Please design the vertical shaft that joins gear and propeller on a toy quadcopter's rotor. There are four in each craft and 800,000 a year.

Heights are from the floor. Two oiled bronze bushes, bore 1.54 mm, lie at 7.0 to 9.0 and 16.6 to 18.6; the shaft must not drop through them. The plastic gear's hub, bore 1.5, spans 19.2 to 22.2 and is pressed on from above. Next comes a thrust bush at 22.6 to 24.6, bore 2.0, that only the gear may touch. The propeller's bore is 1.6 from 26.2 to 28.3, then grips at 1.3 up to a floor at 32.3.

It runs at up to 15,400 rpm with a peak of 2.8 mN m. The user pushes propellers on and pulls them off, with up to 39 N. Blades hit walls and floors.

Wire of about the right size needs little work, so the shaft is headed from stainless steel 304: one blow reduces the end and upsets the collar. Knurling follows, and the running surface is ground, because 0.04 mm of play in the bushes leaves no room for a drawn finish.

The collar, 2.4 across and 0.6 thick, fills the space between upper bush and gear. It rests on the bush when a propeller is pushed on, and lifts the gear's hub when one is pulled off. Under 39 N its root sees 39/(π x 1.5 x 0.6) = 14 MPa.

The gear sits on a 1.6 knurl, 2.4 long. The propeller's knurl is only 1.4, so the gear's 1.5 bore passes over it during assembly. At that section the peak torque gives 16 x 2.8/(π x 1.4³) = 5 MPa. The shank stays at 1.5 and clears the thrust bush by 0.25 all round. The whole is 25.8 long.

The model, in FreeCAD:

```python
"""Rotor shaft."""

import FreeCAD as App
import Part
from FreeCAD import Vector

WHEEL_HUB = (19.2, 22.2)
SHAFT_D, SHAFT_Z, KNURL_D, SHAFT_COLLAR_D, SHAFT_COLLAR = 1.5, (6.5, 32.3), 1.6, 2.4, 0.6
PROP_SEAT_D, PROP_SEAT_Z = 1.4, 28.3  # a knurl small enough to pass the wheel


def shaft_profile(stock=0):
    """Radius and height: journal, collar on the upper bush, the wheel's knurl, shank, the propeller's knurl. stock: extra radius on journal and shank before grinding."""
    r, tip, low, high, seat = SHAFT_D / 2 + stock, PROP_SEAT_D / 2, *SHAFT_Z, WHEEL_HUB[0]
    return [(0, low), (SHAFT_D / 2 - 0.2, low), (r, low + 0.3), (r, seat - SHAFT_COLLAR), (SHAFT_COLLAR_D / 2, seat - SHAFT_COLLAR), (SHAFT_COLLAR_D / 2, seat), (KNURL_D / 2, seat),
            (KNURL_D / 2, WHEEL_HUB[1] - 0.6), (r, WHEEL_HUB[1] - 0.4), (r, PROP_SEAT_Z - 0.3), (tip, PROP_SEAT_Z), (tip, high - 0.3), (tip - 0.15, high), (0, high)]


points = [Vector(r, 0, z) for r, z in shaft_profile()]
profile = Part.Face(Part.makePolygon(points + points[:1]))
shaft = profile.revolve(Vector(0, 0, 0), Vector(0, 0, 1), 360)

result = shaft
Part.show(result)
```
